In a reception robot this level part carries the turning neck and locates the shoulder cover round it.

Datum: the neck's axis at the part's top face; x right, y rearward.
- Below: four hexagon spacers, 12 mm across flats with M6 threads, at (±85, ±60).
- Neck bearing housing: a 60 mm body hanging through, with a 78 mm flange on top and four M4 screws on a 69 mm circle, at 45°.
- Neck motor: 28 mm across, hanging through at (0, 54).
- Two stop posts, 12 mm across with M5 threads, on top at (±64.3, −38.6); each may take 227 N sideways.
- Shoulder cover: four rubber grommets at (±112, ±86), made for a 12 mm hole in 5 mm plate.
- A visitor leaning on the head applies 60 N, up to 386 mm above the part.
- 100 a year.

Every neighbour sits on one level, so a flat plate does the whole job. It is cut by laser from 5052-H32, and only the small threads need a second step.

The grommets want 5 mm, and the loads agree. The lean gives 60 × 0.386 = 23.2 N m, which is 23.2 / 0.12 / 2 = 97 N at each spacer. Over the 59 mm from flange to spacer that makes 5.7 N m, which a strip 40 mm wide bears at 34 MPa. The 5 mm also give M4 seven turns of thread, so the bearing housing needs no nuts.

The outline is 250 × 198 mm, which leaves 13 mm from each grommet's centre to the edges. The bearing body and the motor pass through holes 0.2 mm larger than themselves, with nearly 10 mm of plate left between the two. The stop posts are screwed from below through clearance holes. Three windows, one at each side and one in front, save weight.

The model, in CadQuery:

```python
"""Neck plate. Its underside is z = 0, so the brief's datum, the top face, lies at z = 5."""

import math
import cadquery as cq


def sin(angle):
    return math.sin(math.radians(angle))


def cos(angle):
    return math.cos(math.radians(angle))


def four(x, y, at=(0, 0)):
    return [(at[0] + i * x, at[1] + j * y) for j in (-1, 1) for i in (-1, 1)]


def ring_of(diameter, count, start=0):
    return [(diameter / 2 * cos(start + 360 * k / count), diameter / 2 * sin(start + 360 * k / count)) for k in range(count)]


PLATE_T = 5
MODULE = 1
PAN_PINION_Z, PAN_GEAR_Z = 18, 90  # teeth
PAN_CENTRES = MODULE * (PAN_PINION_Z + PAN_GEAR_Z) / 2
PLANET_D = 28
NECK_SPACERS, COVER_POSTS = four(85, 60), four(112, 86)
STUD_HOLE = 12
PAN_BODY_D = 60
PAN_PCD = 69
PAN_STOP_R = 75
PAN_STOP_ANGLE = 59
CLEAR = {3: 3.4, 4: 4.5, 5: 5.5, 6: 6.6}  # ISO 273 clearance holes


def rounded_plates(points, length, width, radius):
    """Plates with rounded corners, as thick as the neck plate."""
    return (
        cq.Workplane("XY")
        .pushPoints(points)
        .rect(length, width)
        .extrude(PLATE_T)
        .edges("|Z")
        .fillet(radius)
    )


PAN_HOLES = ring_of(PAN_PCD, 4, 45)
PAN_STOPS = [(side * PAN_STOP_R * sin(PAN_STOP_ANGLE), -PAN_STOP_R * cos(PAN_STOP_ANGLE)) for side in (-1, 1)]

plate = (
    rounded_plates([(0, 0)], 2 * COVER_POSTS[3][0] + 26, 2 * COVER_POSTS[3][1] + 26, 13)
    .cut(rounded_plates([(-92, 0), (92, 0)], 40, 70, 12))
    .cut(rounded_plates([(0, -68)], 90, 30, 12))
    .faces(">Z")
    .workplane(origin=(0, 0, PLATE_T))
    .pushPoints([(0, 0)]).hole(PAN_BODY_D + 0.2)
    .pushPoints([(0, PAN_CENTRES)]).hole(PLANET_D + 0.2)
    .pushPoints(NECK_SPACERS).hole(CLEAR[6])
    .pushPoints(COVER_POSTS).hole(STUD_HOLE)
    .pushPoints(PAN_STOPS).hole(CLEAR[5])
    .pushPoints(PAN_HOLES).hole(4)
)

result = plate
```
